- Where a drone's arm folds, a cable loom and a hose cross the hinge. This part keeps them off the metal and away from the hinge pin.
- It lies in a sleeve of 40.2 mm bore, against a shoulder where the bore narrows to 28 mm; the arm tube's end traps it there.
- From the sleeve's axis, the pin is 19 mm to one side. The loom (9 mm) and the hose (6 mm) run 8 mm to the opposite side, the loom 3.5 mm above the middle and the hose 4.5 mm below.
- The loom's plug, 15.6 × 8.2 mm, must pass through in assembly.
- The arm folds by 130°, and the cables slide through as it does.
- Two are used at each of six hinges: 3,600 a year.

The cables have to stay on the side away from the pin. At 8 mm past the axis they bend to 19 + 8 = 27 mm radius, and if they wandered toward the pin the bend would tighten. So this is a disc with a window on one side only.

The window is part of a 27 mm circle, cut off straight 2 mm past the axis. That leaves it 11.5 mm deep, enough for the plug. Its round edge stands 0.5 mm inside the 28 mm metal bore, so the cables rub on plastic. The two corners have a 3 mm radius.

PET sheet is smooth and stiff, and 2 mm of it can be stamped on a steel-rule die, which is cheap at 3,600 a year. The 40 mm outside drops into the sleeve, where the disc is bonded.

CAD program (FreeCAD, mm):

```python
"""Loom guide. Bonded in under each tube's end, it keeps loom and hose off the metal and away from the pin; the loom's plug passes its window"""

import math

import FreeCAD as App
import Part
from FreeCAD import Vector

TUBE_D = 40
GUIDE_T, GUIDE_OPENING, GUIDE_EDGE = 2, 27, -2
CORNER_R = 3

# window: the opening's circle below GUIDE_EDGE, its two corners rounded
r = GUIDE_OPENING / 2
cy = GUIDE_EDGE - CORNER_R
cx = math.sqrt((r - CORNER_R) ** 2 - cy ** 2)
end = math.atan2(cy, cx)
mid = (end + math.pi / 2) / 2

top = Vector(cx, GUIDE_EDGE, 0)
corner = Vector(cx + CORNER_R * math.cos(mid), cy + CORNER_R * math.sin(mid), 0)
side = Vector(r * math.cos(end), r * math.sin(end), 0)
top_l, corner_l, side_l = [Vector(-p.x, p.y, 0) for p in (top, corner, side)]

window = Part.Wire([
    Part.LineSegment(top_l, top).toShape(),
    Part.Arc(top, corner, side).toShape(),
    Part.Arc(side, Vector(0, -r, 0), side_l).toShape(),
    Part.Arc(side_l, corner_l, top_l).toShape(),
])

guide = Part.makeCylinder(TUBE_D / 2, GUIDE_T)
guide = guide.cut(Part.Face(window).extrude(Vector(0, 0, GUIDE_T)))

result = guide
Part.show(result)
```
